Across the 3 mm aluminium cutting deck of a robotic mower lie two stiffening members that also hold its ground skids, so 800 are needed a year. From the member's middle, the deck supports it out to ±302 mm, and at ±431 mm an upright M8 threaded leg of a skid passes through, held by a flange nut 17.9 mm across above and below; when a skid rides over a hump it pushes up with 175 N, shocks included. There is room for 40 mm of width beside the blade motors and 44 mm of height under the frame, in wet clippings.

The skid legs stand 129 mm beyond the deck, so each bends the member with 175 x 129 = 22.6 N m. An aluminium tube 20 mm wide and 30 mm high, with 2 mm walls, sees 16 MPa. That is low enough even for the softened metal beside a weld. The tube stands on edge, since the load is upright. 6063 is the usual alloy for tube and welds to the deck.

The width comes from the nuts: 20 mm seats their 17.9 mm flanges fully. Holes of 8.5 mm go through top and bottom, 10 mm from each end, so the bar is 882 mm long and reaches no further than the nuts need.

Tightened nuts would crush a thin tube. The ends stay open, so a spacer sleeve can slide in between each pair of nuts. The work is a saw cut and four holes.

The model, in OpenSCAD:

```openscad
// Deck bar, along x from one end at x = 0; its middle is at x = 441, and z points up.

$fn = 96;

TUBE = 30;                              // height of the tube
TUBE_WALL = 2;                          // and its wall
BAR_W = 20;
SKID_Y = 431;
BAR_LENGTH = 2 * SKID_Y + BAR_W;
BAR_HOLES = [for (s = [-1, 1], way = [1, -1]) [BAR_LENGTH / 2 + s * SKID_Y, way, 8.5]];  // x, side in z, diameter

module tube(length, holes, wide) {
    difference() {
        rotate([90, 0, 90])
            linear_extrude(length)
                difference() {
                    square([wide, TUBE], center = true);
                    square([wide - 2 * TUBE_WALL, TUBE - 2 * TUBE_WALL], center = true);
                }
        for (h = holes)
            translate([h[0], 0, h[1] * TUBE / 2])
                cylinder(d = h[2], h = 3 * TUBE_WALL, center = true);
    }
}

tube(BAR_LENGTH, BAR_HOLES, BAR_W);
```
